- A sheet of the rotor core in an eight-pole servo motor; it carries the magnets' flux and their torque, 18 N·m at peak.
- Shaft: 32.04 mm across, with one straight groove 6 mm wide whose floor lies 13.3 mm from the axis.
- Magnets: two rows of eight, each row 25 mm long. Inner radius 34 mm, edges 1.4 mm thick, 1.7 mm between neighbours. They are glued on and need locating while the glue sets.
- The rows must be offset by 7.5° to cancel cogging.
- The magnets, with the band over them, run only 0.55 mm from the stator, so the outside must run true to the bore.
- 2,000,000 a year.

The flux in a magnet rotor is nearly steady, so cheap DC01 strip, 0.5 mm thick, does the work. A compound die cuts bore and outline in one stroke, which keeps them concentric for the small running gap.

The sheet is 68 mm across with a 32 mm bore, 0.04 mm tighter than the shaft. This press fit takes the torque: it grips at about 100 MPa, so at a friction of 0.1 the 50 mm core holds some 800 N·m. A tongue 2.5 mm high, with 0.04 mm of play in the shaft's groove, only sets the angle.

Eight ribs, 1.6 mm wide and 0.8 mm high, stand between the magnets. They set the spacing and stay below the 1.4 mm magnet edges.

The tongue sits 3.75° off the nearest pole centre. Fifty sheets go on one way and fifty turned over, so the two rows end up 7.5° apart. One die and one straight groove give the offset.

The model, in CadQuery:

```python
"""Rotor lamination. The tongue is half the skew off a pole, so the second stack, turned over, is offset by the whole skew."""

import cadquery as cq

KEY_W = 6
SHEET = 0.5
POLES, CORE_D, CORE_BORE, SKEW = 8, 68, 32, 7.5
POLE_RIB_W = 1.6
POLE_RIB_H = 0.8
TONGUE_H, TONGUE_PLAY = 2.5, 0.04

core = cq.Workplane("XY").circle(CORE_D / 2).circle(CORE_BORE / 2).extrude(SHEET)

pole_ribs = (
    cq.Workplane("XY")
    .polarArray(CORE_D / 2, 180 / POLES + SKEW / 2, 360, POLES)
    .rect(2 * POLE_RIB_H, POLE_RIB_W)
    .extrude(SHEET)
    .edges("|Z")
    .fillet(0.3)
)

tongue = (
    cq.Workplane("XY")
    .center(CORE_BORE / 2, 0)
    .rect(2 * TONGUE_H, KEY_W - TONGUE_PLAY)
    .extrude(SHEET)
    .edges("|Z")
    .fillet(0.5)
)

result = core.union(pole_ribs).union(tongue)
```
